On a fast gantry, the moving end of the cable chain is held above one end of the beam. We need the upright between the beam's foot plate and the chain's tray.

Heights are from the beam's top face. The foot plate is steel, 115 x 145 mm, with its upper face at 8. Four M6 cap screws hold it, 45 and 60 from the upright's axis, and a key must reach them from above. The tray is 8 mm steel plate with its underside at 509.5.

The chain's end is fixed to the tray 188 outboard of the upright's axis. Tray, chain and lines come to about 30 kg, estimated, and the gantry accelerates at 1 g both ways all day. That is 300 N along the machine at the tray, with a twist from the offset. The tray shouldn't swing noticeably. Smoke and metal dust surround it. One per machine, 100 machines a year.

Stiffness decides here. The load is only 300 N, but it reverses with every move and acts 188 mm to one side, so the upright is both bent and twisted. A closed tube resists both.

It is 80 x 80 x 3 square section in S235, sawn square to 501.5 and welded to the foot plate and the tray, which are steel too. At the tray it gives 300 x 501.5³ / (3 x 210,000 x 878,000) = 0.07 mm. The twist adds 300 x 188² x 501.5 / (81,000 x 1,400,000) = 0.05 mm at the chain's end, which so moves 0.12 mm in all. A 40 mm tube with the same wall would give about nine times as much. Stress is slight: 300 x 501.5 / 22,000 = 7 MPa.

The 80 width also leaves the foot's screws free: their heads stand 15 clear of the tube's faces, so a key goes straight down.

The part in OpenSCAD (millimetres):

```openscad
// Mast. Heights here are from the floor: the beam's top face, the brief's datum, is at 1340.

$fn = 96;

BEAM_Z = [1040, 1340];
TRAY_T = 3;

MAST_FOOT_T = 8;
DRAG_R = 200;
LONG_DRAG = [45, 150, 64, 176, 67];
LONG_TRAY_Z = 1445;

function drag_floor(size) = (size[2] - size[0]) / 2;

MAST_TRAY_T = 8;
MAST_TRAY_Z = LONG_TRAY_Z + TRAY_T + 2 * DRAG_R + drag_floor(LONG_DRAG);

module rounded_rectangle(size, r) {
    offset(r = r)
        square([size[0] - 2 * r, size[1] - 2 * r], center = true);
}

// Cold-formed hollow section, EN 10219.
module box_tube(span, size, wall) {
    translate([0, 0, span[0]])
        linear_extrude(height = span[1] - span[0])
            difference() {
                rounded_rectangle(size, 2 * wall);
                rounded_rectangle([size[0] - 2 * wall, size[1] - 2 * wall], wall);
            }
}

box_tube([BEAM_Z[1] + MAST_FOOT_T, MAST_TRAY_Z - MAST_TRAY_T], [80, 80], 3);
```
